- The grating of a spectrophotometer turns on an upright spindle. This part holds the spindle's bearings in the optical bench.
- Datum: the spindle's axis at the bench's top face.
- Bearings: two 608 (8 x 22 x 7 mm) with a 12 mm spacer between their outer rings. The upper one's top face lies 4 mm above the bench.
- Bench: 8 mm thick, with a 28 mm hole and three M3 threads at 18 mm radius, 120° apart. The chassis below is 3 mm thick, with a 32 mm hole.
- A retaining clip turns with the spindle just under the lower bearing and sweeps a 15.3 mm circle.
- Load: up to 10 N sideways, 18 mm above the bench.
- Sideways movement of the spindle costs 22 nm per mm; the instrument must be right to 1 nm.
- Room: 25 mm round the axis, 40 mm down; under the chassis only 19 mm round the axis, where a cable-tie mount stands. An arm swings 8 mm above the bench, over any screw heads.
- Quantity: 1,000 a year.

The load is small: the upper bearing carries 10 x 36.5 / 19 = 19 N. What counts is that the spindle does not shift or lean.

Both bearings sit in one 22.03 mm bore, 26 mm deep, turned in a single chucking, so their seats share one axis. The bearings are bonded in. The compound fills the 0.03 mm gap. Otherwise the upper bearing could shift by that much and lean the spindle: 0.03 x 36.5 / 19 = 0.058 mm at the load's height, worth 0.058 x 22 = 1.3 nm, which is over the limit.

A 2 mm lip narrows the lower end and carries the lower outer ring. Its 19 mm bore lets the clip turn freely.

The body is 27.9 mm across, a close fit in the bench's 28 mm hole, and hangs 24 mm below the bench's top. That puts the bearings' middles 19 mm apart without lifting the spindle. The 44 mm flange sets it square on the bench. It is 4 mm thick, and with 2.4 mm screw heads it stays 1.6 mm under the swinging arm.

It is turned from 6061 bar and anodised.

CAD program (build123d, mm):

```python
"""Bearing housing. Z = 0 is the flange's top face, 4 mm above the bench's top."""

from math import cos, radians, sin
from build123d import *

UP = (Align.CENTER, Align.CENTER, Align.MIN)
DOWN = (Align.CENTER, Align.CENTER, Align.MAX)
CUT = Mode.SUBTRACT


def polar(r, angle):
    return Vector(r * cos(radians(angle)), r * sin(radians(angle)))


CLEAR = {2: 2.4, 3: 3.4, 4: 4.5}
BEARING_W = 7
BEARING_SEAT = 22.03
HOUSING_D, HOUSING_PLAY, HOUSING_H, HOUSING_BORE, FLANGE_D, FLANGE_T = 28, 0.1, 28, 19, 44, 4
SPACER_L = 12
STACK = 2 * BEARING_W + SPACER_L
BREAK = 0.4
HOUSING_HOLES = [polar(18, a) for a in (0, 120, 240)]


def rod(d, z0, z1, at=((0, 0),), mode=Mode.ADD):
    with Locations(*at), Locations((0, 0, z0)):
        Cylinder(d / 2, z1 - z0, align=UP, mode=mode)


def bore(d, z0, z1, at=((0, 0),)):
    rod(d, z0, z1, at, CUT)


with BuildPart() as housing:
    rod(HOUSING_D - HOUSING_PLAY, -HOUSING_H, 0)
    chamfer(housing.edges().group_by(Axis.Z)[0], BREAK)
    rod(FLANGE_D, -FLANGE_T, 0)
    bore(HOUSING_BORE, -HOUSING_H, 0)
    bore(BEARING_SEAT, -STACK, 0)
    Cone(BEARING_SEAT / 2, BEARING_SEAT / 2 + BREAK, BREAK, align=DOWN, mode=CUT)
    bore(CLEAR[3], -FLANGE_T, 0, HOUSING_HOLES)

result = housing.part
```
